- The replaceable lower edge of a snow plough blade that slides on asphalt.
- Seat: the blade's flat lower strip, 3 mm steel, rising rearward at 21°. It runs askew, 1,310 mm long, and its ends are cut fore and aft, 14° off square.
- Datum: the strip's lower edge, which must ride 37 mm up the slope from the scraping edge when new.
- Bolt holes in the strip: seven for M8, 42 mm up the slope, 187.2 mm apart, the outer ones 93.6 mm from the ends. Nuts go behind.
- Strap: 5 mm steel, welded upright to the blade's left end, just outside the plate's end. Its foot stands 4 mm above the level of the scraping edge when new.
- Snow must slide up over the joint without catching.
- Push: 1.5 kN, at worst on 100 mm of the edge.
- Grit, salt and -25 °C; changed in the yard with hand tools.
- 20 a year for new machines, spares extra.

Asphalt and grit wear this piece away, so hardness comes first: wear plate of 450 HB, 6 mm thick. It is laser-cut, because the ends are askew and the holes would be slow to drill through such steel.

The plate measures 108 mm up the slope. 37 mm stand free below the blade's strip. The strip lies behind the plate and is 3 mm thick, so about 37 - 3 / tan 21° = 29 mm can wear away before it touches the ground. The strap at the left end touches sooner, after 4 / sin 21° = 11 mm, and as the blade is drawn the plate must be changed then. 29 mm of wear lowers the blade by 29 x sin 21° = 10.4 mm, so to use it all, the strap's foot must first be trimmed to 11 mm above the new scraping edge. Across the slope the push has 1,500 x sin 21° = 540 N. On a 37 mm lever and 100 mm of width that is about 33 MPa.

The scraping edge is bevelled at 25° on the snow's side, down to a land of 1 mm, so that it gets under the snow. The seven holes are countersunk to 18 mm, which lets M8 heads lie flush while snow slides over them. The plate is powder-coated; the coat soon wears off in front but protects the seat.

The model, in build123d:

```python
"""Cutting edge. Its seat lies on z = 0, and z points to the snow's side. The origin is on the left end,
30 mm down the slope from the strip's lower edge and 7 mm up from the scraping edge, measured along that end."""

import math
from build123d import *

SHEET = 3
CLEAR = {3: 3.2, 4: 4.5, 5: 5.5, 6: 6.6, 8: 9, 10: 11, 12: 13.5}
PIVOT_Z = 138
BLADE_X = (-655, 610)  # each pair is for the left and the right end
EDGE_Y, EDGE_FLAT = (765, 423), (115, 191)
LOWER_R, UPPER_R = (180, 336), (146, 287)
RAKE, BEND_STEP, LOWER_BENDS, UPPER_BENDS = 21, 14, 4, 7  # the strip's slope, and the blade's bends above it
LIP = 45
LIP_ANGLE = 20
EDGE_T = 6
EDGE_W = 108
EDGE_BEVEL = 25
EDGE_LAND = 1
EDGE_BOLTS = 7
EDGE_BOLT_AT, EDGE_SINK = 72, 18  # up the slope from the origin; countersink for ISO 10642 M8


def sides_of(corners):
    return list(zip(corners, corners[1:] + corners[:1]))


def plane_of(corners):
    """The plane of a flat face whose corners run anticlockwise, seen from outside."""
    points = [Vector(p) for p in corners]
    normal = sum((p.cross(q) for p, q in sides_of(points)), Vector())
    return Plane(points[0], x_dir=points[1] - points[0], z_dir=normal)


def polar(r, angle, centre=(0, 0)):
    return (centre[0] + r * math.cos(math.radians(angle)), centre[1] + r * math.sin(math.radians(angle)))


BLADE_ANGLES = [RAKE + BEND_STEP * k for k in range(LOWER_BENDS + UPPER_BENDS + 1)]
BLADE_ANGLES.append(BLADE_ANGLES[-1] - LIP_ANGLE)


def blade_end(end):
    """The corners of the mouldboard's back at its left (0) or right (1) end, from the edge to the lip."""
    reach = [0] + [r * math.tan(math.radians(BEND_STEP / 2)) for r in [LOWER_R[end]] * LOWER_BENDS + [UPPER_R[end]] * UPPER_BENDS] + [6]
    lengths = [a + b for a, b in zip(reach, reach[1:])] + [LIP]
    lengths[0] += EDGE_FLAT[end]
    points = [Vector(BLADE_X[end], EDGE_Y[end], -PIVOT_Z)]
    for length, angle in zip(lengths, BLADE_ANGLES):
        points.append(points[-1] + Vector(0, *polar(length, 180 - angle)))
    return points


BLADE_LINES = list(zip(blade_end(0), blade_end(1)))
BLADE_FLATS = [plane_of([a[0], b[0], b[1], a[1]]) for a, b in zip(BLADE_LINES, BLADE_LINES[1:])]  # their z points to the snow's side
BLADE_FLATS = [plane if plane.z_dir.dot(Vector(0, *polar(1, 90 - angle))) > 0 else Plane(plane.origin, plane.x_dir, -plane.z_dir)
               for plane, angle in zip(BLADE_FLATS, BLADE_ANGLES)]
EDGE_WAY = (BLADE_LINES[0][1] - BLADE_LINES[0][0]).normalized()
EDGE_PLANE = Plane(BLADE_LINES[0][0] + BLADE_FLATS[0].z_dir * SHEET, x_dir=-EDGE_WAY, z_dir=BLADE_FLATS[0].z_dir)  # y runs up the slope
EDGE_SLOPE = EDGE_PLANE.to_local_coords(EDGE_PLANE.origin + BLADE_FLATS[0].x_dir)
EDGE_L = (BLADE_LINES[0][1] - BLADE_LINES[0][0]).length
EDGE_HOLES = [EDGE_SLOPE * EDGE_BOLT_AT - Vector(EDGE_L * (k + 0.5) / EDGE_BOLTS) for k in range(EDGE_BOLTS)]

low, high, length = EDGE_SLOPE * -7, EDGE_SLOPE * (EDGE_W - 7), Vector(EDGE_L)
run = (EDGE_T - EDGE_LAND) / math.tan(math.radians(EDGE_BEVEL))
with BuildPart() as edge:
    with BuildSketch():
        Polygon(low - length, low, high, high - length, align=None)
    extrude(amount=EDGE_T)
    with BuildSketch(Plane.YZ.offset(50)):
        Polygon((low.Y, EDGE_LAND), (low.Y + run, EDGE_T), (low.Y, EDGE_T), align=None)
    extrude(amount=-EDGE_L - 100, mode=Mode.SUBTRACT)
    with Locations(*[at + Vector(0, 0, EDGE_T) for at in EDGE_HOLES]):
        CounterSinkHole(CLEAR[8] / 2, EDGE_SINK / 2, counter_sink_angle=90)

result = edge.part
```
